The middle section of a micro servo's body separates the gears above from motor and sensor below. Take its upper face as zero height, and lengths from its middle. The gears need three centres, each in a zone 0.1 mm across: a 1.5 mm pin at −0.35 mm, a bronze bush of 3.54 mm diameter reaching 1.7 mm down at +6.4, and a motor at −6.68. The lowest gear turns on the pin, with its underside at +0.45. The motor is 12 mm long by 10 mm wide in plan and 15 mm high; its face sits at −1.8, with a 4 mm boss 0.7 mm high. A sensor of 9.6 x 4.5 mm hangs at −1.8 on the bush's axis, with a 1.4 mm screw through an ear 3.0 mm aside and 5.7 mm toward the motor. Covers meet it at 0 and −14, clamped by four 1.4 mm screws at ±4.85, ±12.35. At the bush's end a rubber grommet 5.4 mm wide sits in the lower cover's wall, and this body's lower edge squeezes it by 0.4 mm. The bush takes about 60 N sideways. The body passes a 28.5 x 13.5 mm cut-out; 50,000 a year.

All three gear centres belong in one piece, so I mould a deck across a tube of 28 x 13 mm. PA6-GF30 is stiff enough for the bush load, and moulding suits 50,000 a year. The walls are 1.1 mm with 0.5 degrees of draft.

The deck is 1.3 mm thick. Under motor, pin and bush it has pads that bring it to 1.8 mm, which gives the seats depth without a thick plate that would sink. The motor's boss locates in a 4.03 mm hole. Its flats are held by four pointed ribs that stand 0.1 mm into them and crush, so the width of the can needn't be exact. Four ribs surround the sensor, and a boss takes its screw.

Tongues 0.5 mm high at both ends locate the upper cover. A rebate on three sides takes the lower cover's lip. The screw holes widen downward from 1.5 mm, so that their long core pins draw.

CAD program (FreeCAD, mm):

```python
"""Middle case. z = 0 lies 20.2 below its upper face; y = 0 is its middle, and +y points to the bush's end."""

import FreeCAD as App
import Part
from FreeCAD import Vector
from math import radians, sqrt, tan

WIDTH = 13.0
LENGTH = 28.0
CORNER_R = 1.2
WALL, DRAFT, EDGE_R = 1.1, 0.5, 0.5
LOWER_SEAM, UPPER_SEAM = 6.2, 20.2
LIP_T, LIP_H, SEAM_PLAY = 0.5, 0.8, 0.05
DECK_UNDER, TONGUE_W, TONGUE_H = 18.9, 1.0, 0.5
PAD_Z, PAD_D = 18.4, 6.0  # motor and potentiometer seat on pads under the deck
LEAD_IN, SMALL_LEAD_IN, INSIDE_R = 0.3, 0.15, 0.3
SCREW_X = 4.85
SCREW_Y = 12.35
SCREW_CLEAR_D = 1.5
POST_R = 1.7
SCREW_PLACES = [(sx * SCREW_X, sy * SCREW_Y) for sy in (-1, 1) for sx in (-1, 1)]
OUTPUT_Y, GEAR_CENTRES = 6.4, 6.75
MOTOR_CENTRES = 6.33
PIN_Y = OUTPUT_Y - GEAR_CENTRES
MOTOR_Y = PIN_Y - MOTOR_CENTRES
PIN_D = 1.5
PIN_BOSS_D = 3.0
END_PLAY = 0.05
BOTTOM_GEAR_Z = 20.65
DECK_BUSH_D = 3.5
MOTOR_D = 12.0
MOTOR_FLATS = 10.0
MOTOR_PLAY = 0.3
SEAT_H, CRUSH, CRUSH_RIB_R, CRUSH_RIB_PITCH = 3.0, 0.1, 0.4, 4.4
MOTOR_BOSS_D = 4.0
MOTOR_BOSS_PLAY = 0.03  # the boss sets the first mesh's centres
POT_D = 9.6
POT_RIB_W = 1.0
POT_EAR_X = 3.0
POT_EAR_Y = -5.7
POT_EAR_R = 1.4
POT_PILOT_D = 1.1
POT_PILOT_DEPTH = 4.0


def polygon(points):
    """A flat face with these corners."""
    return Part.Face(Part.makePolygon(points + points[:1]))


def turned(*points):
    """A body of revolution about z from its half section (radius, z)."""
    section = polygon([Vector(r, 0, z) for r, z in points])
    return section.revolve(Vector(0, 0, 0), Vector(0, 0, 1), 360)


def bore(d, z0, z1, lead0=0.0, lead1=0.0):
    """The room of a hole from z0 to z1, with a lead-in at either end."""
    r = d / 2
    start = [(r + lead0, z0), (r, z0 + lead0)] if lead0 else [(r, z0)]
    end = [(r, z1 - lead1), (r + lead1, z1)] if lead1 else [(r, z1)]
    return turned((0, z0), *start, *end, (0, z1))


def drafted_hole(d, z0, z1):
    """The room of a cored hole that has this diameter at z0 and widens toward z1."""
    return turned((0, z0), (d / 2, z0), (d / 2 + abs(z1 - z0) * tan(radians(DRAFT)), z1), (0, z1))


def quarter(x, y, r):
    """Three points of a quarter circle about (x, y), from +x to +y."""
    c = r * sqrt(0.5)
    return [(x + r, y), (x + c, y + c), (x, y + r)]


def outline(corner, z):
    """A closed wire, alike in all four quadrants, from the arcs in the +x +y one; lines join the arcs."""
    arcs = []
    for sx, sy in ((1, 1), (-1, 1), (-1, -1), (1, -1)):
        placed = [[Vector(sx * x, sy * y, z) for x, y in arc] for arc in corner]
        if sx * sy < 0:
            placed = [arc[::-1] for arc in placed[::-1]]
        arcs += placed
    edges = []
    for i, arc in enumerate(arcs):
        edges.append(Part.LineSegment(arcs[i - 1][-1], arc[0]).toShape())
        edges.append(Part.Arc(*arc).toShape())
    return Part.Wire(edges)


def outside_plan(z, inset=0.0):
    """The rounded rectangle of the case's outside."""
    return outline([quarter(WIDTH / 2 - CORNER_R, LENGTH / 2 - CORNER_R, CORNER_R - inset)], z)


def room_plan(z, wall, play=0.0):
    """The inside of a shell, less the four screw posts; with play, what fits into it."""
    wall, post, r = wall + play, POST_R + play, EDGE_R - play
    return outline([
        quarter(WIDTH / 2 - wall - r, SCREW_Y - post - r, r),
        quarter(SCREW_X, SCREW_Y, -post)[::-1],
        quarter(SCREW_X - post - r, LENGTH / 2 - wall - r, r),
    ], z)


def drafted_room(wall, play, z0, z1, angle=DRAFT):
    """The room's plan raised from z0 to z1, its walls leaning in by the draft."""
    lean = (z1 - z0) * tan(radians(angle))
    return Part.makeLoft([room_plan(z0, wall, play), room_plan(z1, wall, play + lean)], True, True)


def motor_form(grow, z0, z1, angle=0.0):
    """The motor's round with its two flats, leaning in by the angle."""
    lean = (z1 - z0) * tan(radians(angle))
    r, flat = (MOTOR_D + grow) / 2, (MOTOR_FLATS + grow) / 2
    barrel = turned((0, z0), (r, z0), (r - lean, z1), (0, z1))
    flats = polygon([
        Vector(-flat, -MOTOR_D, z0),
        Vector(flat, -MOTOR_D, z0),
        Vector(flat - lean, -MOTOR_D, z1),
        Vector(-flat + lean, -MOTOR_D, z1),
    ]).extrude(Vector(0, 2 * MOTOR_D, 0))
    return barrel.common(flats).translated(Vector(0, MOTOR_Y, 0))


def middle_case_form():
    """The outside of the middle case: a tongue at each end of the deck locates the top cover."""
    boss_top = BOTTOM_GEAR_Z - END_PLAY
    height = UPPER_SEAM - LOWER_SEAM
    form = Part.makeLoft([outside_plan(LOWER_SEAM), outside_plan(UPPER_SEAM, height * tan(radians(DRAFT)))], True, True)
    tongue_top = UPPER_SEAM + TONGUE_H
    y0 = LENGTH / 2 - (WALL + SEAM_PLAY + TONGUE_W)
    y1 = y0 + TONGUE_H * tan(radians(10))
    between = polygon([
        Vector(-WIDTH / 2, -y0, UPPER_SEAM),
        Vector(-WIDTH / 2, y0, UPPER_SEAM),
        Vector(-WIDTH / 2, y1, tongue_top),
        Vector(-WIDTH / 2, -y1, tongue_top),
    ]).extrude(Vector(WIDTH, 0, 0))
    tongues = drafted_room(WALL, SEAM_PLAY, UPPER_SEAM, tongue_top, 10).cut(between)
    for tongue in tongues.Solids:
        form = form.fuse(tongue)
    boss_h = boss_top - UPPER_SEAM
    boss = Part.makeCone(PIN_BOSS_D / 2, PIN_BOSS_D / 2 - boss_h * tan(radians(10)), boss_h, Vector(0, PIN_Y, UPPER_SEAM))
    form = form.fuse(boss).removeSplitter()
    form = form.cut(bore(PIN_D, PAD_Z, boss_top, 0, LEAD_IN).translated(Vector(0, PIN_Y, 0)))
    return form.cut(bore(DECK_BUSH_D, PAD_Z, UPPER_SEAM, 0, SMALL_LEAD_IN).translated(Vector(0, OUTPUT_Y, 0)))


seat_z, ear = PAD_Z - SEAT_H, (POT_EAR_X, OUTPUT_Y + POT_EAR_Y)
room = drafted_room(WALL, 0, LOWER_SEAM, DECK_UNDER)
room = room.makeFillet(INSIDE_R, [e for e in room.Edges if e.CenterOfMass.z > DECK_UNDER - 0.01])
# Two posts are pared back for the motor
room = room.fuse(motor_form(MOTOR_PLAY, LOWER_SEAM, seat_z, DRAFT)).removeSplitter()
# Motor seat; four ribs round the potentiometer and the boss for its screw
seat_h = DECK_UNDER - seat_z
rib_l = LENGTH - 2 * OUTPUT_Y
for solid in (
    Part.makeCylinder(MOTOR_D / 2 + WALL, seat_h, Vector(0, MOTOR_Y, seat_z)),
    Part.makeBox(WIDTH, LENGTH, seat_h, Vector(-WIDTH / 2, MOTOR_Y - LENGTH, seat_z)),
    Part.makeBox(WIDTH, POT_RIB_W, seat_h, Vector(-WIDTH / 2, OUTPUT_Y - POT_RIB_W / 2, seat_z)),
    Part.makeBox(POT_RIB_W, rib_l, seat_h, Vector(-POT_RIB_W / 2, OUTPUT_Y - rib_l / 2, seat_z)),
    Part.makeCylinder(POT_EAR_R, seat_h, Vector(*ear, seat_z)),
):
    room = room.cut(solid)
room = room.fuse(bore(POT_D + END_PLAY, seat_z, DECK_UNDER, LEAD_IN).translated(Vector(0, OUTPUT_Y, 0)))
room = room.fuse(motor_form(END_PLAY, seat_z, DECK_UNDER)).removeSplitter()
# Pads over the motor, and under the gear pin's socket and the deck bush
for y, r in ((MOTOR_Y, PAD_D / 2), (OUTPUT_Y, PAD_D / 2), (PIN_Y, PIN_D / 2 + WALL)):
    room = room.cut(Part.makeCylinder(r, DECK_UNDER - PAD_Z, Vector(0, y, PAD_Z)))
# Four pointed ribs are crushed by the motor's flats
crush_rib = turned((0, 0), (CRUSH_RIB_R / 2, 0), (CRUSH_RIB_R, SEAT_H / 3), (CRUSH_RIB_R, seat_h), (0, seat_h))
for sx in (-1, 1):
    for sy in (-1, 1):
        x = sx * (MOTOR_FLATS / 2 + CRUSH_RIB_R - CRUSH)
        room = room.cut(crush_rib.translated(Vector(x, MOTOR_Y + sy * CRUSH_RIB_PITCH / 2, seat_z)))
# Rebate for the bottom cover's lip; at the output end the whole wall presses on the grommet
rebate_h = LIP_H + 2 * SEAM_PLAY
rebate = Part.Face(room_plan(LOWER_SEAM, WALL - LIP_T - SEAM_PLAY)).extrude(Vector(0, 0, rebate_h))
rebate = rebate.cut(Part.makeBox(WIDTH, 4 * WALL, rebate_h, Vector(-WIDTH / 2, LENGTH / 2 - 2 * WALL, LOWER_SEAM)))
room = room.fuse(rebate).removeSplitter()

case = middle_case_form().cut(room)
case = case.cut(bore(MOTOR_BOSS_D + MOTOR_BOSS_PLAY, PAD_Z, UPPER_SEAM, SMALL_LEAD_IN).translated(Vector(0, MOTOR_Y, 0)))
case = case.cut(bore(POT_PILOT_D, seat_z, seat_z + POT_PILOT_DEPTH, LEAD_IN).translated(Vector(*ear, 0)))
for x, y in SCREW_PLACES:
    case = case.cut(drafted_hole(SCREW_CLEAR_D, UPPER_SEAM, LOWER_SEAM).translated(Vector(x, y, 0)))

result = case.removeSplitter()
Part.show(result)
```
